Each side of a toy robot's headphones has a coloured housing around a dark pad. It sits on a 15 mm wide band with a post of 3 by 7 mm, long side upright; the post's end is 2.6 mm above the band. Seen from the front, the band's outside is nearly |x|³ + |z|³ = 31.4³ in mm: along its middle it drops 0.16 mm inside that curve by the housing's upper end, and it slopes down by 1° to either edge. The post stands 11.3 mm above the centre of that curve, tilted up by 6°. The pad is 9.8 by 14.8 mm, is cemented to the post with its underside about 1.1 mm above the band, and may have a 0.5 mm moulding stub under one end. There is no load beyond handling. With two on a toy we need 400,000 a year, and one shape should serve left and right.

The pad is fixed to the post anyway, so it can hold the housing too, without a screw or cement of its own. The housing slips over the post with an oblong hole of 3.2 by 7.2 mm, which stops it turning, and the pad traps its floor, about 1 mm thick at the post and 2 mm at the upper end, against the band.

Outside it measures 12.8 by 18.4 mm, narrower than the band and with a visible rim around the pad. The back is cut 0.05 mm outside the curve of 31.4 mm, so it follows the band at the upper end, where the band falls away. A fine gap still shows there, about 0.2 mm in the middle and 0.3 mm at the corners. A recess of 10.1 by 15.1 mm, 0.5 mm deep, frames the pad.

A stub under the pad would keep it from seating. There is a window under each end, so the pad can go in either way round. The part is ABS, moulded along the post's direction, and the same piece turned round fits the other ear.

The part in CadQuery (millimetres):

```python
"""Ear housing.

The origin is on the post's axis, 0.4 mm under the band's outside; z points outward along the post, and y up.
CROWN_Z, the centre of the band's curve, and EAR_Z are heights above the toy's floor.
"""

from math import cos, radians, sin
import cadquery as cq

GATE_ROOM_W, GATE_ROOM = 1.8, 0.6  # the window for a gate's stub is 1.8 high, and 0.6 wider than that
PLAY = 0.15
SLIP = 0.1  # a side, where one moulding is laid into another
SIDES = (1, -1)
CROWN_Z = 67.5
CROWN_R = 28
CROWN_FULL = 3
BAND_T = 3.3
BAND_GAP = 0.1
EAR_X, EAR_Z, EAR_LEAN = 30.5, 78.8, 6
EAR_W = 12.8
EAR_H = 18.4
EAR_RISE = 2
PAD_W = 9.8
PAD_H = 14.8
PAD_SEAT = 1.5
EAR_POST = (3, 7)
EAR_PLANE = cq.Plane(
    origin=(EAR_X, 0, EAR_Z),
    xDir=(0, 1, 0),
    normal=(cos(radians(EAR_LEAN)), 0, sin(radians(EAR_LEAN))),
)


def oval_point(a, b, full, angle):
    """A point of an oval: full is 2 for an ellipse, and more for a squarer one."""
    c, s = cos(radians(angle)), sin(radians(angle))
    k = (abs(c) ** full + abs(s) ** full) ** (-1 / full)
    return a * c * k, b * s * k


housing = (
    cq.Workplane("XY")
    .workplane(offset=EAR_RISE)
    .rect(EAR_W, EAR_H)
    .extrude(-5)
    .edges("|Z")
    .fillet(2.6)
    .faces(">Z")
    .edges()
    .fillet(0.6)
)

# Its back follows the band
r = CROWN_R + BAND_GAP + BAND_T + 0.05
oval = [oval_point(r, r, CROWN_FULL, angle) for angle in range(0, 41, 8)]
back = [EAR_PLANE.toLocalCoords(cq.Vector(x, 0, CROWN_Z + z)) for x, z in oval]
curve = [(p.y, p.z) for p in back]
band = (
    cq.Workplane("YZ")
    .spline(curve)
    .lineTo(curve[-1][0], -8)
    .lineTo(curve[0][0], -8)
    .close()
    .extrude(EAR_W, both=True)
)
housing = housing.cut(band)

pad = (
    cq.Workplane("XY")
    .workplane(offset=PAD_SEAT)
    .rect(PAD_W + 0.3, PAD_H + 0.3)
    .extrude(2)
    .edges("|Z")
    .fillet(2.4)
)
housing = housing.cut(pad)

# A window under each end of the pad takes the stub of its gate
windows = (
    cq.Workplane("XY")
    .pushPoints([(0, side * (PAD_H / 2 + PLAY - GATE_ROOM_W / 2)) for side in SIDES])
    .box(GATE_ROOM_W + GATE_ROOM, GATE_ROOM_W, 10)
)
housing = housing.cut(windows)
housing = housing.cut(cq.Workplane("XY").box(EAR_POST[0] + 2 * SLIP, EAR_POST[1] + 2 * SLIP, 10))

result = housing
```
